This is the outer body of a small domed floor robot for young children, 20,000 a year, which must bear a 100 N lean on its head. Measured from the floor under the axle's middle (x forward, z up), it sits on a base of radius 58.4 at z 16.5, with 2.9 x 13 screws into posts at x and y ±35.7, tops at z 49; a cap of radius 41.3 lies at z 79, with screws at y ±35.7. Inside are tyres whose outer corners reach x ±19, y ±52.8; 6.5 mm wheel stubs ending at y ±55.5, z 21; 26 mm wide speaker and charging panels at x ±51, shoulders at z 44; 7 mm square sensors at ±21.7°, z 21, on boards at radius 52.6 reaching z 39.5; and an upright 10 mm lamp at x 49.2, top at z 66.5, its board screwed at x 48.2, y ±8.5, z 53.5.

The shell has to cover, locate and carry load, so it is one ABS moulding with a 2.2 mm wall that leans in 1 degree. One slide forms the speaker's grille, another the rear opening. The sensor windows are open at the lower edge and the lamp's recess opens upward, so they need none of their own.

The grille's 84 holes of 1.7 mm give 191 mm² for sound. The tyres' corners lie at √(19² + 52.8²) = 56.1 mm, just where a 2.2 mm wall has its inside, so the wall is thinned to 1.2 mm there.

Over each wheel stub, two ribs form a saddle 0.35 mm clear. Under a child's weight they carry the wheel's outer end. The four screws go down 8 mm wells, tied to the wall, that seat on the base's posts. Other ribs end 0.35 mm above the panels' shoulders and the sensor boards, which so need no screws. A rebate takes the cap, with two bosses for its screws.

The part in build123d (millimetres):

```python
"""Shell."""

import functools
import math
from build123d import *

WALL = 2.2
RIB, FIN = 1.2, 1  # at the tip; the thicker for the saddles, the thinner over the panels and sensor boards
SKIN_DRAFT = 1  # the outer wall leans in by this
RIB_DRAFT = 0.6
PLAY = 0.1
WIDE_PLAY = 0.35
LEAD_IN = 0.4
ROOT_R = 0.6  # in the corners at the roots of ribs and bosses
BIG_PILOT = 2.3
BIG_CLEAR = 3.2
BIG_BOSS = 6.5
SMALL_PILOT = 1.75
SMALL_BOSS = 4.8
SMALL_L = 6.5
TIP_ROOM = 0.7  # under the tip in a blind hole
SKIRT_R, SKIRT_Z = 58.4, 16.5
SHOULDER_R = 27.5
CROWN_R, CROWN_Z = 97, 90.5
CAP_R = 41.3
LEDGE_Z, OPENING_R = 79, 38.5  # the rebate that the cap lies in
LUG_W, LUG_H = 9, 9
RELIEF_W, RELIEF_H = 10, 0.6  # the ledge is sunk at both ends, clear of the gate marks under the cap and its skin
SCREW_OFF = 35.7  # wells at this x and y, cap screws at this y
WELL_D = 8
WELL_WALL, WELL_FLOOR_Z, WELL_SEAT_Z, WELL_PILOT = 1.6, 51, 49, 1.5
NOSE_X, NOSE_R, NOSE_Z, NOSE_TROUGH_W, NOSE_TROUGH_R = 55.2, 12.2, 60, 25.2, 9.5
GRILLE_D, GRILLE_PITCH, GRILLE_TOP_Z = 1.7, 2.67, 45.8
GRILLE_ROWS = (8, 7, 8, 7, 8, 7, 8, 7, 8, 7, 6, 3)
WINDOW, WINDOW_ANGLE = 9, 21.7
PORT_W, PORT_Z0, PORT_Z1 = 15.5, 18, 52  # the rear opening
ARCH_WALL, ARCH_R, ARCH_ANGLE, ARCH_Z, ARCH_RUN = 1.2, 16, 19.5, 31, 6  # the wall is thinned beside the tyres' shoulders
TRAY_R = 54.4
AXLE_Z = 21
HUB_BOSS = 6.5
SADDLE_Y = 54
SADDLE_PITCH = 3.4
PANEL_X = 51
PANEL_W = 26
PANEL_SHOULDER_Z = 44
TOOTH_W = 4
TOOTH_H = 5
TOOTH_LEAD = 1.2
LAMP_D, LAMP_X, LAMP_TOP_Z = 10, 49.2, 66.5
LAMP_L = 13
THIN = 1
LAMP_BOARD_Z = LAMP_TOP_Z - LAMP_L - THIN
LAMP_HOLES = [(-1, -8.5), (-1, 8.5)]
SENSOR_BOARD_R = 52.6
SENSOR_BOARD_Z1 = 39.5
SIDES = (1, -1)
WINDOWS = (WINDOW_ANGLE, -WINDOW_ANGLE)
DIAGONALS = (45, 135, 225, 315)
MIDDLE = [(0, 0)]
CORNERS = [(x * SCREW_OFF, y * SCREW_OFF) for x in SIDES for y in SIDES]
CAP_HOLES = [(0, s * SCREW_OFF) for s in SIDES]
ON = (Align.CENTER, Align.CENTER, Align.MIN)
UNDER = (Align.CENTER, Align.CENTER, Align.MAX)
CUT = Mode.SUBTRACT


def lean(height, draft=RIB_DRAFT):
    return abs(height) * math.tan(math.radians(draft))


def post(places, root, tip, d, mode=Mode.ADD, draft=RIB_DRAFT):
    """Drafted bosses or cored holes along Z, d across at their tip."""
    radii = (d / 2 + lean(tip - root, draft), d / 2)
    with Locations(*[(x, y, (root + tip) / 2) for x, y in places]):
        Cone(*(radii if tip > root else radii[::-1]), abs(tip - root), mode=mode)


def rib(xs, ys, root, tip, turns=(0,), mode=Mode.ADD, mirrored=False, draft=RIB_DRAFT):
    """Drafted ribs or slots along Z that span xs and ys at their tip, at each of the turns about Z; mirrored: at -ys too."""
    a, b, more = abs(xs[1] - xs[0]), abs(ys[1] - ys[0]), lean(tip - root, draft)
    with Locations(*[Rot(0, 0, turn) * Pos(sum(xs) / 2, s * sum(ys) / 2, (root + tip) / 2) for turn in turns for s in SIDES[: 1 + mirrored]]):
        Wedge(a + 2 * more, abs(tip - root), b + 2 * more, more, more, more + a, more + b, rotation=(90 if tip > root else -90, 0, 0), mode=mode)


def pilot(places, mouth, end, d, mode=CUT):
    """Cored screw holes along Z, d across halfway down, with a lead-in at the mouth."""
    taper = lean(end - mouth) / 2
    with Locations(*[Location((x, y, mouth), (0 if end > mouth else 180, 0, 0)) for x, y in places]):
        Cone(d / 2 + taper, d / 2 - taper, abs(end - mouth), align=ON, mode=mode)
        Cone(d / 2 + LEAD_IN, d / 2 - LEAD_IN, 2 * LEAD_IN, align=ON, mode=mode)


def round_roots(z=None):
    """Rounds the corners that the last feature made with the piece, or with the face at height z that it stands on."""
    fillet(edges(Select.NEW) if z is None else edges(Select.LAST).filter_by_position(Axis.Z, *about(z, PLAY)), ROOT_R)


def about(middle, size):
    return middle - size / 2, middle + size / 2


def upright(r, z, turn=0):
    """The place of a plate that stands at radius r and faces outward; its Y is up."""
    return Rot(0, 0, turn) * Plane((r, 0, z), x_dir=(0, 1, 0), z_dir=(1, 0, 0)).location


@functools.cache
def dome(inset=0):
    """The body's outline turned about Z, or the surface so far inside it."""
    with BuildPart() as body:
        with BuildSketch(Plane.XZ) as outline:
            Polygon((0, SKIRT_Z), (SKIRT_R - inset, SKIRT_Z), (SKIRT_R - inset - lean(CROWN_R, SKIN_DRAFT), SKIRT_Z + CROWN_R), (0, SKIRT_Z + CROWN_R), align=None)
            with Locations((0, CROWN_Z - CROWN_R)):
                Circle(CROWN_R - inset, mode=Mode.INTERSECT)
            fillet(outline.vertices().sort_by(Axis.X)[-2], SHOULDER_R - inset)
        revolve(axis=Axis.Z)
    return body.part


def nose(grow=0):
    """The lamp's recess: an upright round wall over a trough."""
    with BuildPart() as recess:
        with BuildSketch(Plane.YZ) as trough:
            with Locations((0, NOSE_Z - grow)):
                Rectangle(NOSE_TROUGH_W + 2 * grow, CROWN_Z - NOSE_Z, align=(Align.CENTER, Align.MIN))
            fillet(trough.vertices().group_by(Axis.Y)[0], NOSE_TROUGH_R + grow)
        extrude(amount=2 * SKIRT_R)
        post([(NOSE_X, 0)], LEDGE_Z + 2 * WALL, NOSE_Z - 2 * WALL, 2 * (NOSE_R + grow), Mode.INTERSECT, SKIN_DRAFT)
    return recess.part


def port_outline(grow=0):
    """The rear opening, round below, with its Y up from the floor."""
    with BuildSketch() as outline:
        with Locations((0, PORT_Z0 + PORT_W / 2)):
            Circle(PORT_W / 2 + grow)
            Rectangle(PORT_W + 2 * grow, PORT_Z1 - PORT_Z0 - PORT_W / 2 + grow, align=(Align.CENTER, Align.MIN))
        fillet(outline.vertices().group_by(Axis.Y)[-1], 1 + grow)
    return outline.sketch


@functools.cache
def shell_outside():
    """The shell as a solid, with all that is formed from outside."""
    with BuildPart() as body:
        add(dome())
        post(MIDDLE, CROWN_Z + 1, LEDGE_Z, 2 * (CAP_R + WIDE_PLAY), CUT, SKIN_DRAFT)
        with BuildSketch(Plane.XY.offset(LEDGE_Z)):
            Circle(CAP_R + WIDE_PLAY)
            Rectangle(2 * SKIRT_R, RELIEF_W, mode=Mode.INTERSECT)
        extrude(amount=-RELIEF_H, mode=CUT)
        with BuildSketch(Plane.XY.offset(LEDGE_Z)) as opening:
            Circle(OPENING_R)
            with Locations(*[(0, s * OPENING_R) for s in SIDES]):
                SlotCenterToCenter(2 * (OPENING_R - SCREW_OFF), LUG_W, rotation=90, mode=CUT)
            fillet(opening.vertices().filter_by(lambda v: math.hypot(v.X, v.Y) > OPENING_R - PLAY and abs(v.X) < LUG_W), 1.5)
        extrude(amount=-WALL - 1, mode=CUT)
        pilot(CAP_HOLES, LEDGE_Z, LEDGE_Z - LUG_H - 1, BIG_PILOT)
        post(CORNERS, LEDGE_Z + WALL, WELL_FLOOR_Z, WELL_D - 2 * lean(LEDGE_Z - WELL_FLOOR_Z), CUT)
        with Locations(*[(x, y, WELL_FLOOR_Z) for x, y in CORNERS]):
            Cylinder(BIG_CLEAR / 2, WELL_FLOOR_Z - WELL_SEAT_Z + 1, align=UNDER, mode=CUT)
        add(nose(), mode=CUT)
        with Locations((LAMP_X, 0, NOSE_Z)):
            Cylinder(LAMP_D / 2 + 2 * PLAY, 2 * WALL + 1, mode=CUT)
        with BuildSketch(Plane.YZ.offset(SKIRT_R + 1)):
            for k, holes in enumerate(GRILLE_ROWS):
                with Locations((0, GRILLE_TOP_Z - k * GRILLE_PITCH * math.cos(math.radians(30)))), GridLocations(GRILLE_PITCH, 0, holes, 1):
                    Circle(GRILLE_D / 2)
        extrude(amount=TRAY_R - SKIRT_R - 1, mode=CUT)
        extrude(upright(TRAY_R, 0, 180) * port_outline(), amount=SKIRT_R + 1 - TRAY_R, mode=CUT)
    return body.part


def panel_keeps():
    """Ribs over a panel's shoulders, each with a tooth that comes down behind it"""
    tip, roof, back = PANEL_SHOULDER_Z - TOOTH_H, PANEL_SHOULDER_Z + WIDE_PLAY, PANEL_X - 2 * PLAY
    with BuildPart() as keeps:
        rib((PANEL_X - TOOTH_W, SKIRT_R), about(PANEL_W / 2 - 0.4, FIN), LEDGE_Z, tip, mirrored=True)
        with BuildSketch(Plane.XZ):
            Polygon((back - TOOTH_LEAD, tip), (2 * SKIRT_R, tip), (2 * SKIRT_R, roof), (back, roof), (back - lean(TOOTH_H / 2), roof - TOOTH_H / 2), align=None)
        extrude(amount=PANEL_W, both=True, mode=CUT)
    return keeps.part


def saddles():
    """Two ribs down the wall that end just over each hub's stub. When a child leans on the robot, they carry the wheel's outer end"""
    with BuildPart() as ribs:
        rib((SADDLE_Y, SKIRT_R), about(SADDLE_PITCH / 2, RIB), LEDGE_Z, AXLE_Z + HUB_BOSS / 3, (90, -90), mirrored=True)
        with BuildSketch(Plane.XZ), Locations((0, AXLE_Z)):
            Circle(HUB_BOSS / 2 + WIDE_PLAY)
        extrude(amount=2 * SKIRT_R, both=True, mode=CUT)
    return ribs.part


@functools.cache
def shell_room():
    """The room inside the shell, less its bosses and ribs"""
    top = LEDGE_Z + 1
    with BuildPart() as room:
        add(dome(WALL))
        split(bisect_by=Plane.XY.offset(LEDGE_Z - WALL), keep=Keep.BOTTOM)
        post(MIDDLE, SKIRT_Z, SKIRT_Z + LEAD_IN, 2 * (SKIRT_R - WALL - PLAY), draft=45)
        reach, r = SKIRT_R - ARCH_WALL - ARCH_R, ARCH_R - lean(ARCH_Z - SKIRT_Z, SKIN_DRAFT)
        arches = [(a * reach * math.sin(math.radians(ARCH_ANGLE)), b * reach * math.cos(math.radians(ARCH_ANGLE))) for a in SIDES for b in SIDES]
        post(arches, SKIRT_Z, ARCH_Z, 2 * r, draft=SKIN_DRAFT)
        with Locations(*[(x, y, ARCH_Z) for x, y in arches]):
            Cone(r, r - WALL, ARCH_RUN, align=ON)
        rib((TRAY_R, SKIRT_R + 2), about(0, WINDOW), SKIRT_Z, SKIRT_Z + WINDOW, WINDOWS)
        add(nose(WALL), mode=CUT)
        round_roots()
        # wells, tied to the wall, each with a socket for the base's post
        post(CORNERS, top, WELL_SEAT_Z - WELL_PILOT, WELL_D + 2 * WELL_WALL - 2 * lean(top - WELL_FLOOR_Z), CUT)
        rib((math.hypot(*CORNERS[0]), SKIRT_R), about(0, WELL_D - 1), top, WELL_SEAT_Z - WELL_PILOT, DIAGONALS, CUT)
        post(CORNERS, WELL_SEAT_Z - WELL_PILOT, WELL_SEAT_Z, BIG_BOSS + 2 * PLAY, draft=15)
        # bosses for the cap and the lamp board
        post(CAP_HOLES, top, LEDGE_Z - LUG_H, BIG_BOSS, CUT)
        round_roots()
        lamp_bosses = [(LAMP_X + x, y) for x, y in LAMP_HOLES]
        post(lamp_bosses, NOSE_Z + NOSE_TROUGH_R / 2, LAMP_BOARD_Z + THIN, SMALL_BOSS, CUT)
        round_roots()
        pilot(lamp_bosses, LAMP_BOARD_Z + THIN, LAMP_BOARD_Z + SMALL_L + TIP_ROOM, SMALL_PILOT, Mode.ADD)
        # ribs that keep the sensor boards and the two panels down in their slots
        rib((SENSOR_BOARD_R - 1, SKIRT_R), about(0, FIN), top, SENSOR_BOARD_Z1 + WIDE_PLAY, WINDOWS, CUT)
        round_roots()
        with PolarLocations(0, 2):
            add(panel_keeps(), mode=CUT)
        add(saddles(), mode=CUT)
    return room.part


with BuildPart() as shell:
    add(shell_outside())
    add(shell_room(), mode=CUT)

result = shell.part
```
